- Keeps dust and water jets out of a belt case on a robot's forearm, under a 3 mm aluminium cover.
- Coordinates x, z in the joint's plane, from the elbow motor's centre in x and the shaft line in z.
- Case rim at the joint: outer edges at x = −202, z = 146 and −146, with a step in the lower rear corner to x = −139 below z = −47. A motor's pad widens it to x = −210 between z = −47 and 52. The opening inside it runs from x = −189 (−126 below z = −35) to −95, between z = ±134.
- The motor's flange begins at x = −77.5.
- Ten M4 screws: (−195, 140), (−142, 140), (−88, 140), (−88, 50), (−88, −50), (−88, −140), (−132, −140), (−132, −42), (−195, −42), (−195, 50).
- A 5 mm tool hole in the rim at (−86, 0) must also be closed.
- Removed for belt changes; 1,000 a year.

A flat joint with a stepped outline suits sheet rubber cut on a steel-rule die. Nitrile stands up to the grease and oil found round drives.

The sheet is soft closed-cell nitrile sponge, 1.5 mm thick, and the screws squeeze it to about 0.8 mm. The cover is only 3 mm thick and bows between screws up to 100 mm apart, so the band must give enough to follow it. Solid rubber 1 mm thick doesn't. To stay at 0.8 mm all round, solid rubber of about 5 MPa pushes back with at least 1 MPa, or 12 N on each millimetre of a 12 mm band. Over 100 mm that would bow a 40 mm strip of the cover by 12 × 100⁴ / (384 × 70,000 × 90) = 0.5 mm, and the squeeze is only 0.2 mm. A band twelve times as wide as it is thick can hardly spread sideways, which makes it several times stiffer still. Midway between the far screws such a band is left almost loose, and a water jet can get past it.

The sponge's cells give without the rubber having to spread. Pressed to about half its thickness, a soft grade pushes back with about 0.1 MPa, or 1.2 N on each millimetre, and the same sum gives 0.05 mm over 100 mm. That leaves 0.65 mm of squeeze midway between the ten screws. Sponge 1 mm thick would keep only 0.15 mm there, and sheet this thin can vary by 0.3 mm. The screws are turned down only until the gap under the cover is 0.8 mm, and threadlocker holds them there.

The inner edge follows the case's opening and the outer edge stays at least 1 mm inside the rim at the rear and level with it at the top, bottom and step, which leaves a band 12 to 13 mm wide. Each screw passes through it in a 4.5 mm hole.

Along the front the band runs from x = −95 to −82. That covers the tool hole, whose far edge is at −83.5, and stays clear of the motor's flange.

The part in CadQuery (millimetres):

```python
"""Belt cover gasket."""

import cadquery as cq

CLEARANCE = {3: 3.4, 4: 4.5, 5: 5.5, 6: 6.6, 8: 9, 10: 11, 12: 13.5, 16: 17.5}
GASKET_T = 1.5  # soft closed-cell nitrile sponge, drawn free; the screws squeeze it to 0.8
CASE_TOP = 147
CASE_STEP = -48
CASE_WALL = 13
MOTOR_X = -210
LOW_MOTOR_X = -147
PLATE_T = 8
CASE_X, LOW_CASE_X = MOTOR_X + PLATE_T, LOW_MOTOR_X + PLATE_T
WINDOW_X = -95

# the gasket is drawn flat: its second coordinate is -z
BELT_COVER_SCREWS = [(CASE_X + 7, -140), (-142, -140), (WINDOW_X + 7, -140), (WINDOW_X + 7, -50), (WINDOW_X + 7, 50), (WINDOW_X + 7, 140),
                     (LOW_CASE_X + 7, 140), (LOW_CASE_X + 7, 42), (CASE_X + 7, 42), (CASE_X + 7, -50)]


def case_plate(grow, front, radius):
    """A plate with the stepped outline of the belt case, seen along y; a negative grow draws it in from the case's outside."""
    back, low, top, step = CASE_X - grow, LOW_CASE_X - grow, CASE_TOP + min(grow, 0), CASE_STEP - min(grow, 0)
    return (
        cq.Workplane("XY")
        .polyline([(back, -top), (back, -step), (low, -step), (low, top), (front, top), (front, -top)])
        .close()
        .extrude(GASKET_T)
        .edges("|Z")
        .fillet(radius)
    )


plate = (
    case_plate(-1, WINDOW_X + CASE_WALL, 6)
    .cut(case_plate(-CASE_WALL, WINDOW_X, 5))
    .faces(">Z")
    .workplane(origin=(0, 0, 0))
    .pushPoints(BELT_COVER_SCREWS)
    .hole(CLEARANCE[4])
)

result = plate
```
